- Job: a firm collar at the top of the palm-side grip of pruning shears. It protects the upper edge of the soft grip skin from being peeled back by the hand.
- Datum: the shears' pivot; +y toward the blade tips, x toward the palm.
- It surrounds an aluminium core about 15 mm wide and 13.6 mm deep, which runs down and outward from the neck.
- The soft skin, 1.5 mm thick, starts at the line from (39.8, −14.3) to (27, −45) and must meet the collar flush.
- A return spring bears on a 6 mm seat on the core at (25.2, −33.7). That seat must stay bare.
- The handle's bare neck must stay free above the line from (32, −8) to (24, −30).
- Rain, sap, frost, sun and wet gloves.
- Yearly need: 50,000.

The collar has to be harder than the skin it guards, and it must stay put without a fastener. I choose hard TPU, moulded round the finished handle. It can join the soft skin that is moulded against it.

Its wall is about 1.5 mm over the core, the same as the skin's, so the hand feels no step. It is thinner where the neck's root stands out of the core: 1.3 mm on the broad faces, and about 0.9 mm at the upper edge on the palm side. Hard TPU can be moulded that thin over so short a length. The rest is even and cools evenly.

Both ends are cut on slanted lines. The collar is about 6 mm long on the palm side and 13 mm on the inner side, where it has to reach past the spring's seat. The upper line, from (34.3, −11) to (25.5, −32.5), leaves the neck bare. The handle's own shape is taken out of the collar, so the spring seat stands through it uncovered.

The end faces lean by 2° to both sides of the parting plane, which lets the mould's halves draw.

The part in FreeCAD (millimetres):

```python
"""Hook sleeve."""

import FreeCAD as App
import Part
from FreeCAD import Vector
from math import asin, atan2, cos, degrees, hypot, radians, sin, tan


def polar(radius, angle):
    return radius * cos(radians(angle)), radius * sin(radians(angle))


HOOK_FACE = 7
DRAFT = 3
NECK_EDGE = 2.5
HOOK_NECK = [(10, -8, 3), (11.7, -17.8, 3), (14.8, -24.8, 3), (22.5, -29.6, -3.5), (30.2, -28.3, 3), (34.6, -16, 3), (11, 3.7, 4)]
HOOK_RUNGS = [(30.3, -7.6, 22, -18, 8.3, 8.3, 6), (35.3, -11.3, 24, -21.5, 8.3, 8.3, 6), (40.2, -14.3, 25.1, -25, 8.3, 8.3, 6),
              (43.7, -18.7, 25.5, -28.5, 8.3, 8.3, 6), (42.5, -25.5, 25.5, -32.5, 8.3, 8.3, 6), (40.9, -33, 25.6, -37.5, 8.3, 8.3, 6),
              (41.2, -41, 26.6, -44, 8.2, 8.2, 4.5), (43.4, -48, 28.6, -52, 8.1, 8.1, 3.4), (48.3, -58, 32.8, -62, 7.9, 7.9, 2.8),
              (53.6, -70, 37.8, -74, 7.7, 7.7, 2.8), (58, -82, 41.9, -86, 7.5, 7.5, 2.8), (61.5, -94, 45.3, -98, 7.3, 7.3, 2.8),
              (64.3, -107, 47.8, -110, 7, 7, 2.8), (66.1, -119, 49.4, -121, 6.8, 6.8, 2.8), (67.3, -128, 50.4, -129, 6.6, 6.6, 2.8),
              (68, -134, 51.2, -134.5, 6.4, 6.4, 2.8), (68.3, -138.2, 52.2, -138.4, 6.3, 6.3, 2.8)]
GRIP_END = 5  # length of the domed ends
COAT = 1.5  # a short hard sleeve guards the edge of a soft skin; both are moulded on instead of dipped
HOOK_COLLAR = [((34.3, -11), (25.5, -32.5)), ((39.8, -14.3), (27, -45))]
SPRING_FROM, SPRING_ANGLE, SPRING_L = (-16.3, -36.9), 4.4, 41.6
SPRING_TO = tuple(p + q for p, q in zip(SPRING_FROM, polar(SPRING_L, SPRING_ANGLE)))
PEG_SEAT_D, PEG_D, PEG_TIP_D, PEG_L = 6, 3.8, 2.4, 4


def belt(circles, height, draft):
    """A drafted block with the outline of a taut belt round the circles."""
    runs = []
    for (x0, y0, r0), (x1, y1, r1) in zip(circles, circles[1:] + circles[:1]):
        dx, dy = x1 - x0, y1 - y0
        way = degrees(atan2(dy, dx) + asin((r0 - r1) / hypot(dx, dy)))
        u, v = polar(1, way - 90)
        runs.append((Vector(x0 + u * r0, y0 + v * r0, 0), Vector(x1 + u * r1, y1 + v * r1, 0), Vector(x1, y1, 0), way))
    sides = []
    for (a, b, centre, way), (_, _, _, next_way) in zip(runs, runs[1:] + runs[:1]):
        slope = Vector(*polar(height * tan(radians(draft)), way + 90), height)
        turn = (next_way - way + 180) % 360 - 180
        sides.append(Part.makeLine(a, a + slope).extrude(b - a))
        sides.append(Part.makeLine(b, b + slope).revolve(centre, Vector(0, 0, 1), turn))
    caps = []
    for z in (0, height):
        rim = [edge for side in sides for edge in side.Edges if abs(edge.CenterOfMass.z - z) < 1e-4]
        caps.append(Part.Face(Part.Wire(rim)))
    return Part.Solid(Part.Shell(sides + caps))


def crown(middle, half, height, fullness):
    """Half a grip section: a superellipse that leans in from the parting."""
    points = []
    for angle in range(0, 181, 15):
        u, v = polar(1, angle)
        r = (abs(u) ** fullness + abs(v) ** fullness) ** (-1 / fullness)
        lean = 1 - 0.06 * r * v * abs(height) / half.Length
        points.append(middle + half * (r * u * lean) + Vector(0, 0, height * r * v))
    curve = Part.BSplineCurve()
    curve.interpolate(Points=points, Parameters=[float(k) for k in range(len(points))])
    return curve.toShape()


def refined(rungs):
    """Puts a rung between each two, on a smooth curve."""
    padded = [[2 * p - q for p, q in zip(*rungs[:2])], *rungs, [2 * q - p for p, q in zip(*rungs[-2:])]]
    between = [[(9 * (q + r) - p - s) / 16 for p, q, r, s in zip(*padded[k:k + 4])] for k in range(len(rungs) - 1)]
    return [rung for pair in zip(rungs, between) for rung in pair] + rungs[-1:]


def grip(rungs, depth=0):
    """The grip's body, or what lies depth under its surface."""
    rungs, rows = refined(rungs), []
    for k, (ax, ay, bx, by, front, back, fullness) in enumerate(rungs):
        before, after = rungs[max(k - 1, 0)], rungs[min(k + 1, len(rungs) - 1)]
        a, b = Vector(ax, ay, 0), Vector(bx, by, 0)
        normals = [Vector(after[i] - before[i], after[i + 1] - before[i + 1], 0).normalize().cross(Vector(0, 0, 1))
                   for i in (0, 2)]
        inward = depth if normals[0].dot(b - a) > 0 else -depth
        a, b = a + normals[0] * inward, b - normals[1] * inward
        rows.append(((a + b) * 0.5, (b - a) * 0.5, front - depth, back - depth, fullness))
    middle, half, front, back, fullness = rows[-1]
    onward = (middle - rows[-2][0]).normalize() * (GRIP_END - depth)
    for size, reach in (polar(1, angle) for angle in (15, 30, 45, 60, 73, 84)):
        rows.append((middle + onward * reach, half * size, front * size, back * size, fullness))
    sections = [Part.Wire([crown(m, h, f, n), crown(m, h, -b, n)]) for m, h, f, b, n in rows]
    return Part.makeLoft(sections, True, False, False, 8)


def beyond(line, depth=170):
    """The drafted room to the left of a line across a grip: toward the grip's end, or toward the neck if the line is reversed."""
    a, b = (Vector(x, y, 0) for x, y in line)
    along = (b - a).normalize()
    left = Vector(0, 0, 1).cross(along)
    lean = 12 * tan(radians(2))
    profile = [(0, 0), (lean, 12), (depth, 12), (depth, -12), (lean, -12), (0, 0)]
    points = [a - along * depth + left * y + Vector(0, 0, z) for y, z in profile]
    return Part.Face(Part.makePolygon(points)).extrude(along * (2 * depth))


def spring_peg():
    """A seat for the spring's end turn, and a tapered peg on which it rocks."""
    seat, foot = PEG_SEAT_D / 2, PEG_D / 2
    origin = Vector(*SPRING_TO, 0)
    across = Vector(*polar(1, SPRING_ANGLE + 90), 0)
    axis = Vector(*polar(1, SPRING_ANGLE + 180), 0)
    profile = [(0, -5), (seat + 0.5, -5), (seat, -0.1), (foot, 0.02), (PEG_TIP_D / 2, PEG_L - 0.5), (0, PEG_L), (0, -5)]
    points = [origin + across * x + axis * y for x, y in profile]
    return Part.Face(Part.makePolygon(points)).revolve(origin, axis, 360)


def hook_neck():
    """The drafted neck with rounded rims, on both sides of the parting plane."""
    half = belt(HOOK_NECK, HOOK_FACE, DRAFT)
    rim = [edge for edge in half.Edges if edge.BoundBox.ZMin > HOOK_FACE - 0.01]
    half = half.makeFillet(NECK_EDGE, rim)
    return half.fuse(half.mirror(Vector(0, 0, 0), Vector(0, 0, 1)))


def sleeve_body(rungs, collar):
    """The sleeve with the handle's room still filled."""
    return grip(rungs).common(beyond(collar[0])).common(beyond(collar[1][::-1]))


result = (
    sleeve_body(HOOK_RUNGS, HOOK_COLLAR)
    .cut(grip(HOOK_RUNGS, COAT))
    .cut(hook_neck())
    .cut(spring_peg())
)
Part.show(result)
```
